One a year. The rail ties the front and rear cross frames of a model car along one side, and carries the deck's edge and one leg of a sensor portal.

- Datum: x from the car's middle toward this side, y rearward from the front axle, z from the floor.
- Cross frames: end faces at x = 90, z = 88 to 98, y = -7.5 to -1 and 258 to 264.5; M3 threads at z = 94, y = -4.25 and 261.25.
- Deck: 1.9 thick, underside at z = 90, edge at x = 89.6; holes at x = 85.5, y = 30, 112, 176 and 230.
- Portal leg: 4 x 20, outer face at x = 90, foot at z = 90; M3 threads at z = 94, y = 138 and 150.
- Loads from the leg: 50 N upward; 2 Nm tilting it sideways, or 4 Nm if the portal's corners give no help.
- Overall car width, across the tyres: 200.

The deck wants a ledge and the frames and leg want an upright face, so the rail is an angle. A stock 6063 section, 10 x 10 x 2, is sawn to 272 mm and drilled; for one piece there is nothing cheaper.

The upright leg lies outside, from x = 90 to 92, and the ledge's top is at z = 90 under the deck. At each end the ledge is notched for 6.7 mm, so that the upright leg laps the cross frame with 0.2 to spare behind it. Eight holes of 3.4 match the neighbours.

The weak place is the 2 mm leg behind the portal's foot. Over the foot's own 20 mm width, 2 Nm gives 2,000 / 13.3 mm³ = 150 MPa, close to what 6063-T6 bears. At 4 Nm it would bend. The rail therefore relies on stiff portal corners, and this joint should be tested.

The part in build123d (millimetres):

```python
"""Side rail left."""

from functools import cache
from build123d import *

WHEELBASE = 257
M3_CLEAR = 3.4
BUMPER_BACK = -1
WING_FRONT = -7.5
FRAME_HALF, FRAME_Z, FRAME_TOP = 90, 88, 98
RAIL_T, RAIL_W, RAIL_SCREW_Z = 2, 10, 94
DECK_Z = FRAME_Z + RAIL_T
DECK_SCREWS = [(x, y) for x in (-85.5, 85.5) for y in (30, 112, 176, 230)]
PORTAL_Y = 144
UPRIGHT_FOOT_PITCH = 12
CUT = Mode.SUBTRACT
Y = (0, 1, 0)
Z = (0, 0, 1)


def boss(start, way, d, length, mode=Mode.ADD):
    with Locations(Plane(start, z_dir=way).location):
        Cylinder(d / 2, length, align=(Align.CENTER, Align.CENTER, Align.MIN), mode=mode)


def hole(start, way, d, depth):
    boss(start, way, d, depth, CUT)


def outline(corners):
    """A closed outline; a corner (u, v, r) is rounded."""
    with BuildSketch(mode=Mode.PRIVATE) as sketch:
        area = sum(a[0] * b[1] - b[0] * a[1] for a, b in zip(corners, [*corners[1:], corners[0]]))
        Polygon(*[c[:2] for c in (corners if area > 0 else corners[::-1])], align=None)
        for c in corners:
            if len(c) > 2 and c[2]:
                fillet(sketch.vertices().sort_by_distance((c[0], c[1], 0))[0], c[2])
    return sketch.sketch


def oblong(u0, u1, v0, v1, r=0):
    return outline([(u0, v0, r), (u1, v0, r), (u1, v1, r), (u0, v1, r)])


def along_z(sketch, z0, z1, mode=Mode.ADD):
    extrude(Plane.XY.offset(z0) * sketch, z1 - z0, dir=Z, mode=mode)


def along_y(sketch, y0, y1, mode=Mode.ADD):
    """The sketch lies in x and z."""
    extrude(Plane.XZ.offset(-y0) * sketch, y1 - y0, dir=Y, mode=mode)


WING_SCREW_Y = (WING_FRONT + BUMPER_BACK) / 2
RAIL_END = -WING_FRONT
RAIL_HOLES_Y = [WING_SCREW_Y, WHEELBASE - WING_SCREW_Y, PORTAL_Y - UPRIGHT_FOOT_PITCH / 2, PORTAL_Y + UPRIGHT_FOOT_PITCH / 2]
RAIL_NOTCH_Y = BUMPER_BACK + 0.2


@cache
def make_side_rail_right():
    """An angle; its sizes are the car's."""
    x1 = FRAME_HALF + RAIL_T
    with BuildPart() as rail:
        along_y(outline([(x1, FRAME_Z), (x1, FRAME_TOP), (FRAME_HALF, FRAME_TOP), (FRAME_HALF, DECK_Z), (x1 - RAIL_W, DECK_Z), (x1 - RAIL_W, FRAME_Z)]),
                -RAIL_END, WHEELBASE + RAIL_END)
        for y0, y1 in ((-RAIL_END, RAIL_NOTCH_Y), (WHEELBASE - RAIL_NOTCH_Y, WHEELBASE + RAIL_END)):
            along_z(oblong(x1 - RAIL_W - 5, FRAME_HALF, y0 - 4 * (y0 < 0), y1 + 4 * (y0 > 0)), FRAME_Z, DECK_Z, CUT)
        for y in RAIL_HOLES_Y:
            hole((x1, y, RAIL_SCREW_Z), (-1, 0, 0), M3_CLEAR, RAIL_T)
        for x, y in DECK_SCREWS:
            if x > 0:
                hole((x, y, FRAME_Z), Z, M3_CLEAR, RAIL_T)
    return rail.part


@cache
def make_side_rail_left():
    """The right rail's mirror image. It lies at negative x; the brief counts x as positive toward this side."""
    return mirror(make_side_rail_right(), Plane.YZ)


result = make_side_rail_left()
```
